Large gear on the intermediate shaft of a robot's forearm drive.
- Datum: a shoulder on the shaft; distances run back from it.
- Shaft seat 17.03 mm across, from 0 to 20 mm, with a key 5 × 5 × 18 sunk 3 mm.
- The driving pinion has 14 teeth of module 1, shifted by +0.3, from 0 to 16 mm, at 70 mm centres.
- Ratio 9 to 1.
- One neighbouring wheel runs 4 mm ahead of the shoulder, another 23 mm behind it.
- 62 N m at peak, in both directions; the hub must not work loose.
- Little play: this stage is part of the robot's accuracy.
- Gear oil; 1,200 a year.

Nine times 14 teeth makes 126, and a shift of −0.3 keeps the 70 mm centres. The tip is then 127.4 mm across.

The torque reverses all day, and a key alone would hammer in its slot. The bore is therefore ground to 17 mm for 0.03 mm of interference. That gives about 130 MPa on a seat 20 mm long, which holds roughly 140 N m at a friction of 0.12. The key is a second safeguard.

The hub is 32 mm across and takes the whole seat. The toothed disc is 12 mm wide and stands 2 to 14 mm behind the shoulder, inside the pinion's width and clear of both neighbours.

In 16MnCr5 it is turned, hobbed, broached for the key and case-hardened. The bore is ground next and the flanks last, from the finished bore, so that the teeth run true and can be thinned by only 0.02 mm.

The part in FreeCAD (millimetres):

```python
"""Layshaft wheel. The shaft's shoulder is at z = 184, and the brief's distances run from there toward -z."""

import math
import FreeCAD as App
import Part
from FreeCAD import Vector

LEAD = 0.5  # lead-in chamfer
BACKLASH = 0.02  # off each gear; the flanks are ground after hardening, on the finished seat, in graded thicknesses to suit the measured centres
KEY_WIDTH, KEY_HEIGHT, KEY_SUNK = 5, 5, 3  # DIN 6885 A
MODULE, COUNT, SHIFT = 1, 126, -0.3
TEETH_START, TEETH_END = 170, 182
START, END = 164, 184
HUB = 32
BORE = 17


def polar(radius, angle, z):
    return Vector(radius * math.cos(math.radians(angle)), radius * math.sin(math.radians(angle)), z)


def revolved(profile):
    """A solid turned about Z from (diameter, z) corners."""
    points = [Vector(d / 2, 0, z) for d, z in profile]
    face = Part.Face(Part.makePolygon(points + points[:1]))
    return face.revolve(Vector(0, 0, 0), Vector(0, 0, 1), 360)


def flank(module, count, shift=0, backlash=BACKLASH, addendum=1):
    """(radius, half the tooth's angle in degrees) at three places up a 20 degree involute, from the root to the tip."""
    pitch = module * count / 2
    base, root, tip = pitch * math.cos(math.radians(20)), pitch + (shift - 1.25) * module, pitch + (shift + addendum) * module

    def involute(r):
        angle = math.acos(min(1, base / r))
        return math.tan(angle) - angle

    half = (module * (math.pi / 2 + 2 * shift * math.tan(math.radians(20))) - backlash) / (2 * pitch) + involute(pitch)
    return [(r, math.degrees(half - involute(r))) for r in (root, 0.55 * root + 0.45 * tip, tip)]


def toothed(module, count, shift, start, end):
    points = flank(module, count, shift)
    root, tip, step = points[0][0], points[-1][0], 360 / count
    edges = []
    for k in range(count):
        middle = k * step
        rise, fall = ([polar(r, middle + way * angle, start) for r, angle in points] for way in (-1, 1))
        next_foot = polar(root, middle + step - points[0][1], start)
        edges += [
            Part.Arc(*rise).toShape(),
            Part.Arc(rise[-1], polar(tip, middle, start), fall[-1]).toShape(),
            Part.Arc(*fall[::-1]).toShape(),
            Part.Arc(fall[0], polar(root, middle + step / 2, start), next_foot).toShape(),
        ]
    return Part.Face(Part.Wire(edges)).extrude(Vector(0, 0, end - start))


def key_top(d):
    return d / 2 + KEY_HEIGHT - KEY_SUNK + 0.3


hub = revolved([
    (0, START), (HUB - 2 * LEAD, START), (HUB, START + LEAD),
    (HUB, END - LEAD), (HUB - 2 * LEAD, END), (0, END),
])
bore = revolved([
    (0, START), (BORE + 2 * LEAD, START), (BORE, START + LEAD),
    (BORE, END - LEAD), (BORE + 2 * LEAD, END), (0, END),
])
keyway = Part.makeBox(key_top(BORE), KEY_WIDTH, END - START, Vector(0, -KEY_WIDTH / 2, START))

wheel = toothed(MODULE, COUNT, SHIFT, TEETH_START, TEETH_END).fuse(hub)
wheel = wheel.cut(bore).cut(keyway)

result = wheel.removeSplitter()
Part.show(result)
```
